A small gear motor's case needs its upper half, 200,000 a year. Measured from the case corner, z up from the underside and places as x/y, the base's rim lies at z 9.6: 44 x 37.6 mm, with a nose to x 48.3 between y 8.8 and 28.8, and a wing to y 41.9 up to x 17.2. The rim has 2.5 mm sockets, 5.2 deep, at 2.5/6.6 and 37.4/35.1, and M2 threads at 2.5/2.5, 41.5/2.5, 41.5/35.1 and 17.4/35. Nothing may pass z 13, screw heads (4 x 1.6) included.

A 14.92 mm hub at 31.4/18.8 ends flush, in an 18.05 mm bush from z 9.4 to 12.1 that takes 100 N. Pins of 1.97 mm at 9.4/25.65 and 14.46/13.67 end at z 11.5 and press sideways with up to 139 N; shims on their gears top out at z 9.5. On the line y 35, hold down a motor seat (8.8 mm wide, top z 11.65, x -0.1 to 2.9) and a 4 mm bush (top z 8.4, x 13.2-15.2).

The cover closes the case and carries the upper end of every gear axis, so it is a stiff zinc die casting, 3.4 mm high with a 1.2 mm ceiling.

Two dowels are cast on and milled to 2.47 mm at the root in the same set-up as the bush seat and pin holes, so the upper bearings follow the base within 0.03 mm. Their tapered tips find the sockets.

Each pin enters its 2.0 mm hole by 1.8 mm. Less the chamfers, that leaves 1.45 mm to bear 139 N, about 48 MPa. The bosses stop at z 9.7, which gives the gears 0.2 mm of end play.

Three corners are cut back to z 11 and the fourth screw has a round recess, so the heads end at z 12.6. Small ridges under the ceiling and on a post reach 0.04 mm into the motor seat and the small bush. The screws crush them, which clamps both.

The part in build123d (millimetres):

```python
"""Cover."""

from functools import cache
from math import acos, asin, atan2, cos, degrees, dist, pi, radians, sin, tan
from build123d import *

CASE_L, CASE_W, CASE_H = 44, 37.6, 13
SEAM = 9.6
WING_L, WING_W = 17.2, 41.9  # the widened part in line with the motor
NOSE_L = 4.3  # the nose round the output gear
CORNER_R = 0.8
EDGE_R = 0.6
DRAFT = 1.5
WALL, ROOT_R, FOOT_R = 1.2, 0.4, 0.3
CORE_DRAFT, SLOT_DRAFT = 3, 1  # on bosses and cored holes; on the motor seat's window
STOCK, FACE_STOCK = 0.25, 0.2  # on the walls and floors of cast holes that are machined
CEILING = CASE_H - WALL
EAR_R = 4.4
CAST_CHAMFER = 0.4
SCREW_INSET, SCREW_SEAT = 2.5, 11
STEP_SCREW = (17.4, 35)
SCREWS = [(SCREW_INSET, SCREW_INSET), (CASE_L - SCREW_INSET, SCREW_INSET), (CASE_L - SCREW_INSET, CASE_W - SCREW_INSET), STEP_SCREW]
RELIEF_R, RECESS_D = 2.2, 4.3  # round the three corner screws' heads, and the fourth
SCREW_HOLE = 2.4
PAD_R = 3.2
DOWEL_D, DOWEL_PLAY, DOWEL_L, DOWEL_TIP, DOWEL_OFFSET = 2.5, 0.03, 5, 1.7, 4.1
DOWEL_STOCK = 0.2
DOWELS = [(SCREW_INSET, SCREW_INSET + DOWEL_OFFSET), (CASE_L - SCREW_INSET - DOWEL_OFFSET, CASE_W - SCREW_INSET)]
OUTPUT = (31.4, CASE_W / 2)
HUB_D = 15
HUB_GAP = 0.1
BUSH_WALL = 1.5
BUSH_LIP = 0.9
LEAD_IN = 0.2  # chamfers of fits
MOTOR_FLATS = 12.8
MOTOR_X, MOTOR_Y, MOTOR_Z = -0.1, 35, MOTOR_FLATS / 2
SMALL_BUSH_D = 4
SMALL_BUSH_L = 2
SEAT_W = 8.8
SEAT_T = 3
SEAT_MID = 1.9
WEDGE_LEAD_IN = 0.3
CRUSH = 0.04
RIDGE_W, RIDGE_LAND, RIDGE_PITCH = 0.8, 0.2, 6  # crush ridges under the cover
LID_PLAY = 0.15
WORM_MODULE, WORM_STARTS, WORM_PITCH_D, FIRST_WHEEL_TEETH = 0.5, 3, 4.3, 27
MIDDLE_MODULE, FIRST_PINION_TEETH, SECOND_WHEEL_TEETH = 0.5, 12, 40
LAST_MODULE, SECOND_PINION_TEETH, OUTPUT_TEETH = 0.6, 11, 48
FIRST_X = 9.4
BUSH_X = 13.2
PIN_D = 2
PIN_L = 11.4
PIN_Z = 0.1
PIN_COLLAR_T = 0.5
REAM_STOCK, REAM_RUN = 0.4, 0.55  # a hole is drilled so much smaller, and deeper, than it is reamed
SHIM_T = 0.2
PIN_BOSS_D, PIN_BOSS_TOP, END_PLAY = 4.6, 2.2, 0.2
GEAR_L = 6.6
POST_W = 2.4
LEAD_ANGLE = degrees(asin(WORM_STARTS * WORM_MODULE / WORM_PITCH_D))
WORM_PITCH = pi * WORM_MODULE / cos(radians(LEAD_ANGLE))
FIRST_WHEEL_D = FIRST_WHEEL_TEETH * WORM_PITCH / pi
MIDDLE_CENTRES = MIDDLE_MODULE * (FIRST_PINION_TEETH + SECOND_WHEEL_TEETH) / 2
LAST_CENTRES = LAST_MODULE * (SECOND_PINION_TEETH + OUTPUT_TEETH) / 2
GEAR_Z = PIN_BOSS_TOP + PIN_COLLAR_T
GEAR_TOP = GEAR_Z + GEAR_L
COVER_BOSS_Z = GEAR_TOP + SHIM_T + END_PLAY
PIN_END = PIN_Z + PIN_L + END_PLAY
SEAT_TOP = CEILING - LID_PLAY
DOWN = (Align.CENTER, Align.CENTER, Align.MAX)


def polar(radius, angle, centre=(0, 0)):
    return centre[0] + radius * cos(radians(angle)), centre[1] + radius * sin(radians(angle))


def heading(start, end):
    return degrees(atan2(end[1] - start[1], end[0] - start[0]))


FIRST = (FIRST_X, MOTOR_Y - (WORM_PITCH_D + FIRST_WHEEL_D) / 2)
SPAN = dist(FIRST, OUTPUT)
SECOND = polar(MIDDLE_CENTRES, heading(FIRST, OUTPUT) - degrees(acos((MIDDLE_CENTRES**2 + SPAN**2 - LAST_CENTRES**2) / (2 * MIDDLE_CENTRES * SPAN))), FIRST)
PINS = [FIRST, SECOND]
UPPER_SEAT_D = HUB_D + 2 * BUSH_WALL


def rounded(corners):
    """A sketch through corners (x, y, radius)."""
    with BuildSketch() as outline:
        Polygon(*[corner[:2] for corner in corners], align=None)
        for x, y, radius in corners:
            if radius:
                fillet(outline.vertices().sort_by_distance((x, y, 0))[0], radius)
    return outline.sketch


def oblong(x0, x1, y0, y1, radius=0):
    return rounded([(x0, y0, radius), (x1, y0, radius), (x1, y1, radius), (x0, y1, radius)])


def drafted(sketch, start, end, angle=DRAFT, edge=0):
    """The sketch at height start, narrowing by the draft up or down to height end, where its edge may be rounded."""
    with BuildPart() as prism:
        extrude(sketch, amount=abs(end - start), dir=(0, 0, 1))
        draft(prism.faces().sort_by(Axis.Z)[1:-1], Plane.XY, angle)
        if edge:
            fillet(prism.faces().sort_by(Axis.Z)[-1].edges(), edge)
        if end < start:
            mirror(about=Plane.XY, mode=Mode.REPLACE)
    return Pos(0, 0, start) * prism.part


def standing(sketch, floor, tip, angle=CORE_DRAFT):
    """A rib or boss on a floor or ceiling, with a fillet round its foot."""
    sunk = 0.02
    with BuildPart() as feature:
        Box(3 * CASE_L, 3 * CASE_L, WALL, align=DOWN)
        add(drafted(sketch, 0, abs(tip - floor) + sunk, angle))
        fillet(feature.faces().filter_by(Axis.Z).sort_by(Axis.Z)[1].inner_wires()[0].edges(), FOOT_R)
        split(bisect_by=Plane.XY.offset(sunk / 2))
    upright = Pos(0, 0, -sunk) * feature.part
    return Pos(0, 0, floor) * (upright if tip > floor else upright.mirror(Plane.XY))


def boss(at, d, floor, tip):
    """d across at its tip."""
    with BuildSketch() as foot:
        Circle(d / 2 + abs(tip - floor) * tan(radians(CORE_DRAFT)))
    return Pos(*at) * standing(foot.sketch, floor, tip)


def turned(profile, at=(0, 0)):
    """A solid of revolution about an upright axis, from points (radius, z)."""
    with BuildPart() as solid:
        with BuildSketch(Plane.XZ):
            Polygon(*profile, align=None)
        revolve(axis=Axis.Z)
    return Pos(*at) * solid.part


def stud(at, d, root, tip):
    """A core pin, d across at its tip."""
    return turned([(0, root), (d / 2 + abs(tip - root) * tan(radians(CORE_DRAFT)), root), (d / 2, tip), (0, tip)], at)


def core_pin(at, d, mouth, floor):
    """A cored hole, d across at its mouth."""
    return stud(at, d - 2 * abs(mouth - floor) * tan(radians(CORE_DRAFT)), mouth, floor)


def chamfered_hole(at, d, top, bottom):
    """A cast hole, d across at its narrow lower end."""
    r = d / 2 + (top - CAST_CHAMFER - bottom) * tan(radians(CORE_DRAFT))
    return turned([(0, bottom), (d / 2, bottom), (r, top - CAST_CHAMFER), (r + CAST_CHAMFER, top), (0, top)], at)


def bore(at, d, mouth, floor):
    """A machined, flat-bottomed hole with a lead-in."""
    inward = LEAD_IN if floor > mouth else -LEAD_IN
    return turned([(0, mouth), (d / 2 + LEAD_IN, mouth), (d / 2, mouth + inward), (d / 2, floor), (0, floor)], at)


def drilled(at, d, start, end, point=0):
    return turned([(0, start), (d / 2, start), (d / 2, end), (0, end - point)], at)


def case_outline(relief=0):
    """The outline at the seam; with a relief, the three screw corners are cut back by so much."""
    r, nose, near, far = CORNER_R, CASE_L + NOSE_L, 2 * EAR_R, CASE_W - 2 * EAR_R
    x, y = CASE_L - relief, CASE_W - relief
    corners = [[(0, 0, r)], [(CASE_L, 0, r)], [(CASE_L, CASE_W, r)]]
    if relief:
        corners = [[(0, relief, r), (relief, relief, RELIEF_R), (relief, 0, r)],
                   [(x, 0, r), (x, relief, RELIEF_R), (CASE_L, relief, r)],
                   [(CASE_L, y, r), (x, y, RELIEF_R), (x, CASE_W, r)]]
    return rounded([*corners[0], *corners[1], (CASE_L, near, r), (nose, near, r), (nose, far, r), (CASE_L, far, r), *corners[2],
                    (WING_L, CASE_W, r), (WING_L, WING_W, r), (0, WING_W, r)])


def room_outline(pad):
    """The inside at the seam, with metal of radius pad left round each screw and dowel."""
    r, p, c = CORNER_R, pad - 0.1, SCREW_INSET + pad
    end, nose, near, far = CASE_L - WALL, CASE_L + NOSE_L - WALL, 2 * EAR_R + WALL, CASE_W - 2 * EAR_R - WALL
    x, y = STEP_SCREW
    near_dowel, far_dowel = DOWELS[0][1] + pad, DOWELS[1][0] - pad
    return rounded([(c, WALL, r), (CASE_L - c, WALL, r), (CASE_L - c, c, p), (end, c, r), (end, near, r + WALL), (nose, near, r),
                    (nose, far, r), (end, far, r + WALL), (end, CASE_W - c, r), (far_dowel, CASE_W - c, p), (far_dowel, CASE_W - WALL, r),
                    (x + pad, CASE_W - WALL, r), (x + pad, y - pad, p), (x - pad, y - pad, p), (x - pad, WING_W - WALL, r),
                    (WALL, WING_W - WALL, r), (WALL, near_dowel, r), (c, near_dowel, p)])


def seat_window(floor, play):
    """The gap in the end wall that the seat's pad fills, open at the seam, where it has a lead-in."""
    half, up = SEAT_W / 2 + play, 1 if floor < SEAM else -1
    mouth = half + abs(SEAM - floor) * tan(radians(SLOT_DRAFT))
    side = [(half, floor), (mouth, SEAM - up * WEDGE_LEAD_IN), (mouth + WEDGE_LEAD_IN, SEAM)]
    with BuildPart() as window:
        with BuildSketch(Plane.YZ.offset(SEAT_T)):
            Polygon(*[(MOTOR_Y + y, z) for y, z in side], *[(MOTOR_Y - y, z) for y, z in reversed(side)], align=None)
        extrude(amount=SEAT_T + WALL, both=True)
    return window.part


def ridge(y, x0, x1, face):
    """A crush ridge under the cover, which the screws draw into the face below it."""
    foot = face + LID_PLAY
    with BuildPart() as crest:
        with BuildSketch(Plane.XY.offset(foot)):
            add(oblong(x0, x1, y - RIDGE_W / 2, y + RIDGE_W / 2))
        with BuildSketch(Plane.XY.offset(face - CRUSH)):
            add(oblong(x0 + RIDGE_LAND, x1 - RIDGE_LAND, y - RIDGE_LAND / 2, y + RIDGE_LAND / 2))
        loft()
    return crest.part


@cache
def cover_skin():
    """The cover's outside, as the die's cavity forms it."""
    with BuildPart() as skin:
        add(drafted(case_outline(), SEAM, SCREW_SEAT, edge=ROOT_R))
        add(drafted(case_outline(SCREW_INSET + RELIEF_R), SEAM, CASE_H, edge=EDGE_R))
        add(stud(STEP_SCREW, RECESS_D, CASE_H, SCREW_SEAT), mode=Mode.SUBTRACT)
        add(chamfered_hole(OUTPUT, HUB_D + 2 * HUB_GAP, CASE_H, CASE_H - BUSH_LIP - FACE_STOCK), mode=Mode.SUBTRACT)
    return skin.part


@cache
def cover_casting():
    with BuildPart() as cover:
        add(cover_skin())
        add(drafted(room_outline(PAD_R), SEAM, CEILING, edge=ROOT_R), mode=Mode.SUBTRACT)
        for at in PINS:
            add(boss(at, PIN_BOSS_D, CEILING, COVER_BOSS_Z))
            add(core_pin(at, PIN_D - 2 * STOCK, COVER_BOSS_Z, CEILING), mode=Mode.SUBTRACT)
        add(boss(OUTPUT, UPPER_SEAT_D + 2 * WALL, CEILING, SEAM))
        add(core_pin(OUTPUT, UPPER_SEAT_D - 2 * STOCK, SEAM, CASE_H - BUSH_LIP - FACE_STOCK), mode=Mode.SUBTRACT)
        add([turned([(0, SEAM), (DOWEL_D / 2 + DOWEL_STOCK, SEAM), (DOWEL_TIP / 2, SEAM - DOWEL_L), (0, SEAM - DOWEL_L)], at) for at in DOWELS])
        # window and ridges over the motor seat
        add(seat_window(CEILING, LID_PLAY), mode=Mode.SUBTRACT)
        add([ridge(MOTOR_Y + side * RIDGE_PITCH / 2, WALL, MOTOR_X + 2 * SEAT_MID - WALL, SEAT_TOP) for side in (-1, 1)])
        # post that clamps the small bush from above
        bush_top = MOTOR_Z + SMALL_BUSH_D / 2
        add(drafted(oblong(BUSH_X, BUSH_X + SMALL_BUSH_L, MOTOR_Y - POST_W / 2, MOTOR_Y + POST_W / 2, ROOT_R), CEILING, bush_top + LID_PLAY))
        add(ridge(MOTOR_Y, BUSH_X + LEAD_IN, BUSH_X + SMALL_BUSH_L - LEAD_IN, bush_top))
        add([stud(screw, SCREW_HOLE, SEAM, SCREW_SEAT) for screw in SCREWS], mode=Mode.SUBTRACT)
    return cover.part


with BuildPart() as cover:
    add(cover_casting())
    add(bore(OUTPUT, UPPER_SEAT_D, SEAM, CASE_H - BUSH_LIP), mode=Mode.SUBTRACT)
    for at in PINS:
        add([bore(at, PIN_D, COVER_BOSS_Z, PIN_END), drilled(at, PIN_D - REAM_STOCK, PIN_END, PIN_END + REAM_RUN)], mode=Mode.SUBTRACT)
    with BuildSketch(Plane.XY.offset(SEAM)):  # the dowels' roots are milled true to the bush seat
        with Locations(*DOWELS):
            Circle(DOWEL_D)
            Circle((DOWEL_D - DOWEL_PLAY) / 2, mode=Mode.SUBTRACT)
    extrude(amount=-DOWEL_L, mode=Mode.SUBTRACT)

result = cover.part
```
